Two of these stand on a sheet pallet and show where one long edge of the stack belongs. Each is fixed on top of a steel tube 60 mm wide with 8 mm corner radii; measured across the tube from its outer side, the edge of the sheets lies at 50 mm. Stacks rise up to 85 mm, but in the lowest storage places only 80 mm is free above the tube, and sheets are later lifted straight up by a machine that may drift a few millimetres. A forklift can shove a 3 t bundle against the pair with 3 kN on each; 440 are needed a year.

The pin must locate the lowest sheets closely, yet not scrape a sheet on its way up. So it has two diameters. A collar of 34 mm, 8 mm high, touches the sheet edge at 50 mm. Above it the shank is 24 mm and stands 5 mm back, which leaves room for the lifting machine's drift.

The collar covers the tube from 16 to 50 mm, clear of the 8 mm corner radii, and gives a flat foot for a weld all round. The bead must stay small on the sheets' side, where it holds off the lowest sheet. The pin is 65 mm high in all, 15 mm below the limit in the low places.

Even if a bundle leans on the tip, 3 kN x 57 mm = 171 N m gives 126 MPa at the foot of the shank. S235 carries that and welds to the tube without preheating. Turning from round bar makes both steps in one clamping, with 1 mm chamfers on their free ends.

The model, in CadQuery:

```python
"""Datum pin."""

import cadquery as cq

LEAD_IN = 1
DATUM_PIN_D = 24
DATUM_PIN_H = 65

# a stepped round piece, with a chamfer on each step's free end
result = (
    cq.Workplane("XY")
    .circle((DATUM_PIN_D + 10) / 2)
    .extrude(8)
    .edges(">Z")
    .chamfer(LEAD_IN)
    .faces(">Z")
    .workplane()
    .circle(DATUM_PIN_D / 2)
    .extrude(DATUM_PIN_H - 8)
    .edges(">Z")
    .chamfer(LEAD_IN)
)
```
